This lever turns the stroke of a linear actuator into the swing of a therapy trainer's arm, 300 a year.

Datum: the axle's centre at its shoulder. The axle is 39.93 mm in diameter and offers 38 mm of length between shoulder and circlip. A 12 mm wide key with rounded ends, 36 long, stands 3 mm proud of it on the side away from the actuator's pin.

The pin is 10 mm thick and lies 72 mm from the axle. The actuator's rod is 25 mm in diameter, centred in the 38 mm length. Between the ends of travel it turns from 50° to 132° off the lever's outward line, on the underside. At the second end its centre line passes 53 mm from the axle.

The load is 8 kN, either way. There must be no play on the axle, since the patient would feel it.

At a right angle the actuator gives 8,000 N x 72 mm = 576 N m. If the key alone took that, its 24 mm of straight flank would press about 400 MPa on the lever. 6061 would yield, so I mill it from 7075-T6.

A key alone also leaves the bore its 0.07 mm of play. The hub is therefore slit 5 mm wide, and an M8 pinch screw through an ear closes it on the axle.

The clamp doesn't hold the full load, though. An 8.8 screw pulls about 17 kN, and drawn round the axle like a band the hub then grips with 2π x 0.12 x 17 kN x 20 mm = 256 N m, or 3.6 kN at the pin. Beyond that a lever with a plain 12 mm keyway shifts by the key's play whenever the load reverses, and misses the brief. The keyway is therefore 12 P9, which is 11.939 to 11.982 mm, and the model has it at the middle, 11.96 mm. A plain 12 mm in the axle would leave the same play, so I ask the axle's designer for 12 P9 there too. Each key is picked to sit tight in lever and axle.

The lever is 38 mm thick and fills the seat. A 25.6 mm fork takes the rod and leaves two cheeks of 6.2 mm, where the pin presses 65 MPa.

With the arm down, the rod's side comes within 40.6 mm of the axle's centre. The fork therefore has a second floor, at 45° below and 38 mm out, which clears it by 2.6 mm. Outline, bore and pin hole are cut in one set-up to keep the 72 mm true.

The model, in CadQuery:

```python
"""Lever. Keyed to the right stub axle and slit to clamp on it, forked for the actuator's rod."""

import math
import cadquery as cq

LEVER = 72
LEVER_WIDE = 38
LEVER_BORE = 40
LEVER_HUB, LEVER_EAR, LEVER_SCREW, LEVER_SLIT = 32, 39, 29, 5
FORK_WIDE, FORK_FLOORS = 25.6, [(0, 26), (-45, 38)]  # angle and distance; the second clears the rod when the arm is down
CLEAR = {3: 3.4, 4: 4.5, 5: 5.5, 6: 6.6, 8: 9, 10: 11}


def sin(angle):
    return math.sin(math.radians(angle))


def cos(angle):
    return math.cos(math.radians(angle))


def polar(r, angle, centre=(0, 0)):
    return (centre[0] + r * cos(angle), centre[1] + r * sin(angle))


def tangents(circles):
    """The straight runs round circles (centre, radius) taken anticlockwise."""
    runs = []
    for (a, ra), (b, rb) in zip(circles, circles[1:] + circles[:1]):
        out = math.degrees(math.atan2(b[1] - a[1], b[0] - a[0]) - math.acos((ra - rb) / math.dist(a, b)))
        runs.append((polar(ra, out, a), polar(rb, out, b), out))
    return runs


def wrap(*circles):
    """The outline of a band that is drawn round circles."""
    runs = tangents(list(circles))
    outline = cq.Workplane("XY").moveTo(*runs[-1][1])
    for (centre, r), before, after in zip(circles, runs[-1:] + runs, runs):
        turn = (after[2] - before[2]) % 360
        outline = outline.threePointArc(polar(r, before[2] + turn / 2, centre), after[0]).lineTo(*after[1])
    return outline.close()


LEVER_KEY, KEY_TIGHT = (12, 8, 36), 0.04  # the keyway is 12 P9, drawn at the middle of its zone
LEVER_SCREW_AT = cq.Workplane("YZ", origin=(-LEVER_HUB, -LEVER_SCREW, LEVER_WIDE / 2))

lever = (
    wrap(((0, 0), LEVER_HUB), ((3 - LEVER_HUB, 3 - LEVER_EAR), 3), ((12, 3 - LEVER_EAR), 3), ((LEVER, 0), 13))
    .extrude(LEVER_WIDE)
    .faces(">Z")
    .workplane(origin=(0, 0, 0))
    .hole(LEVER_BORE)
    .pushPoints([(LEVER, 0)])
    .hole(10)
)

keyway = cq.Workplane("XY").box(23.3, LEVER_KEY[0] - KEY_TIGHT, LEVER_WIDE, centered=(False, True, False))
lever = lever.cut(keyway.translate((-23.3, 0, 0)))

for angle, floor in FORK_FLOORS:
    fork = (
        cq.Workplane("XY")
        .box(LEVER, 80, FORK_WIDE, centered=(False, True, True))
        .translate((floor, 0, LEVER_WIDE / 2))
        .rotate((0, 0, 0), (0, 0, 1), angle)
    )
    lever = lever.cut(fork)

slit = cq.Workplane("XY").box(LEVER_SLIT, LEVER_EAR, LEVER_WIDE, centered=(True, False, False))
lever = lever.cut(slit.translate((0, -LEVER_EAR, 0)))

lever = lever.cut(LEVER_SCREW_AT.circle(8 / 2).extrude(2 * LEVER_HUB))
lever = lever.cut(LEVER_SCREW_AT.circle(CLEAR[8] / 2).extrude(LEVER_HUB))

result = lever
```
